We need the disc that tells a tracker's controller where its pan shaft points, in steps of 1.5 degrees or finer. The shaft turns at 68 rpm. A cable outside limits it to one turn, so at power-up the controller must know at once which way zero lies.

The disc sits on a plain 15 mm shaft seat with a 3.2 mm keyway, open from the 8 mm bore outward. Two 19 mm faces clamp it. A fork-shaped light sensor reaches in to 9.9 mm from the axis. Its slot is 1.1 mm high and ends at 13.2 mm radius. Two quadrature beams lie at 10.8 mm radius, and a home beam at about 12.2. Dry, dusty surroundings; 300 a year.

Two quadrature beams give four edges a slot, so 72 slots make steps of 360 / 288 = 1.25 degrees. At 10.8 mm radius their pitch is 0.94 mm: a 0.5 mm slot and a 0.44 mm bar, which a laser can cut in 0.3 mm stainless shim. The shim leaves 0.4 mm free on each side in the sensor's slot.

The slots are 1.2 mm long, from 10.2 to 11.4 mm radius, outside the clamped faces. For home, half the rim grows from 11.8 to 12.7 mm radius. This vane shades the third beam for half a turn: its edge at the tab is zero, in the middle of the turn, and light or shade gives the direction. At both ends of the turn the vane's other edge meets the beam. There the reading can be wrong, and homing would wind the cable further. So the controller must stop the shaft 5 degrees short of each end, which is 1.1 mm at the beam.

The 15.05 mm bore centres the disc on the shaft's plain seat. A 3.1 mm tab reaches into the keyway and sets the angle, so zero returns to the same place after a repair, if the disc goes back the same way up. The tab alone doesn't ensure that: it also fits with the disc upside down. Light and shade are then swapped, and the controller turns the wrong way and takes the vane's other edge for zero, half a turn out. So a 1 mm dot at 12 mm radius marks the vane's lower face (z = 0 in the model). The laser etches it 0.05 mm deep as it cuts the disc, with that face up. The disc must be fitted with the dot toward the shaft's lower end, also when the shaft stands upside down on the bench.

The model, in CadQuery:

```python
"""Encoder disc."""

import cadquery as cq

disc_thickness = 0.3
disc_d = 23.6
disc_bore = 15.05
slot_count = 72
slot_r = 10.8
slot_length = 1.2
slot_width = 0.5
vane_d, disc_tab_width, disc_tab_r = 25.4, 3.1, 6
nut_d = 19
dot_d, dot_r, dot_depth = 1, 12, 0.05


def disc_blank():
    """Half of the rim is a vane that shades the home beam. Its edge is the pan's zero, and light or shade tells which way that lies, so homing unwinds the loom."""
    vane = (
        cq.Workplane("XY")
        .moveTo(vane_d / 2, 0)
        .threePointArc((0, vane_d / 2), (-vane_d / 2, 0))
        .close()
        .extrude(disc_thickness)
    )
    bore = cq.Workplane("XY").circle(disc_bore / 2).extrude(disc_thickness)
    tab = (
        cq.Workplane("XY")
        .center((disc_tab_r + nut_d / 2) / 2, 0)
        .rect(nut_d / 2 - disc_tab_r, disc_tab_width)
        .extrude(disc_thickness)
    )
    slots = (
        cq.Workplane("XY")
        .polarArray(slot_r, 0, 360, slot_count)
        .rect(slot_length, slot_width)
        .extrude(disc_thickness)
    )
    return (
        cq.Workplane("XY")
        .circle(disc_d / 2)
        .extrude(disc_thickness)
        .union(vane)
        .cut(bore)
        .union(tab)
        .cut(slots)
    )


# etched dot on the vane's lower face; it goes toward the shaft's lower end
dot = cq.Workplane("XY").center(0, dot_r).circle(dot_d / 2).extrude(dot_depth)

result = disc_blank().cut(dot)
```
